A camera head turns on its foot by walking a motor pinion round a gear that stands still in the foot. Design that gear. Heights are from the seat it lies on.

- Pinion: steel, 17 teeth, module 0.8, 20 degrees, 40.8 mm from the gear's axis, reaching from height 2 to 10.8. Ratio 5:1.
- Seat: a hub 34 mm across.
- Centring: a 14 mm spigot, which enters from above.
- Clamping: a 30 mm flange presses down on the gear. Three M3 x 8 screws on a 22 mm circle come from below, through 2.5 mm of foot, and must fill the flange's 3 mm of thread.
- Room: 99 mm across; a turning housing passes at height 9.
- Torque: up to 0.58 N m, both ways, at 4 rpm, indoors. It should run quietly.
- 20,000 a year.

A 5:1 ratio on 17 teeth means 85 teeth, 68 mm on the pitch circle. I mould the gear in acetal, which runs quietly against steel.

The tooth force is 0.58 / 0.034 = 17 N. The gear is 8 mm wide, which leaves 1 mm under the housing and overlaps the pinion by 6 mm. Root stress is about 17 / (6 x 0.8 x 0.43) = 8 MPa, low for acetal. The teeth are thinned by 0.16 mm for backlash, because a moulded gear this large varies in size.

The screws leave 8 - 2.5 - 3 = 2.5 mm for the web. Above it the gear is an open cup, with a rim a little over 2 mm thick under the tooth roots, near the web's thickness, so that it cools evenly.

The bore is 14.1 mm, chamfered on top where the spigot enters. Three 3.3 mm holes pass the screws.

The model, in CadQuery:

```python
"""Pan gear."""

import math
import cadquery as cq

SEAT_MOUTH = 0.4
MODULE = 0.8
PAN_TEETH = 85
GEAR_WEB = 2.5
GEAR_WIDTH = 8
GEAR_BACKLASH = 0.16
PILOT_D = 14
FLANGE_PCD = 22
FOOT_SCREWS = [(FLANGE_PCD / 2 * math.cos(a), FLANGE_PCD / 2 * math.sin(a)) for a in (0, 2 * math.pi / 3, 4 * math.pi / 3)]


def gear(teeth, backlash):
    """Involute teeth of 20 degrees, the first on +x."""
    pitch = MODULE * teeth / 2
    base, root, tip = pitch * math.cos(math.radians(20)), pitch - 1.25 * MODULE, pitch + MODULE
    involute = lambda r: math.tan(math.acos(base / r)) - math.acos(base / r)
    half = lambda r: (math.pi * MODULE / 2 - backlash) / (2 * pitch) + involute(pitch) - involute(r)
    at = lambda r, a: (r * math.cos(a), r * math.sin(a))
    middle_r, step = (root + tip) / 2, 2 * math.pi / teeth
    sketch = cq.Workplane("XY").moveTo(*at(root, -half(root)))
    for k in range(teeth):
        middle = k * step
        if k > 0:
            sketch = sketch.lineTo(*at(root, middle - half(root)))
        sketch = (
            sketch
            .threePointArc(at(middle_r, middle - half(middle_r)), at(tip, middle - half(tip)))
            .lineTo(*at(tip, middle + half(tip)))
            .threePointArc(at(middle_r, middle + half(middle_r)), at(root, middle + half(root)))
        )
    return sketch.close()


rim = MODULE * PAN_TEETH / 2 - 3.2
recess = (
    cq.Workplane("XZ")
    .polyline([(0, GEAR_WEB), (rim - 0.2, GEAR_WEB), (rim, GEAR_WIDTH), (0, GEAR_WIDTH)])
    .close()
    .revolve(360, (0, 0), (0, 1))
    .faces("<Z").edges().fillet(1)
)
pilot = cq.Workplane("XY").circle((PILOT_D + 0.1) / 2).extrude(GEAR_WEB)
screws = cq.Workplane("XY").pushPoints(FOOT_SCREWS).circle(3.3 / 2).extrude(GEAR_WEB)

wheel = gear(PAN_TEETH, GEAR_BACKLASH).extrude(GEAR_WIDTH).cut(recess).cut(pilot)
# The lead-in chamfer of the pilot hole
wheel = (
    wheel
    .edges(cq.selectors.BoxSelector(
        (-PILOT_D, -PILOT_D, GEAR_WEB - 0.5), (PILOT_D, PILOT_D, GEAR_WEB + 0.5), boundingbox=True
    ))
    .chamfer(SEAT_MOUTH)
    .cut(screws)
)

result = wheel
```
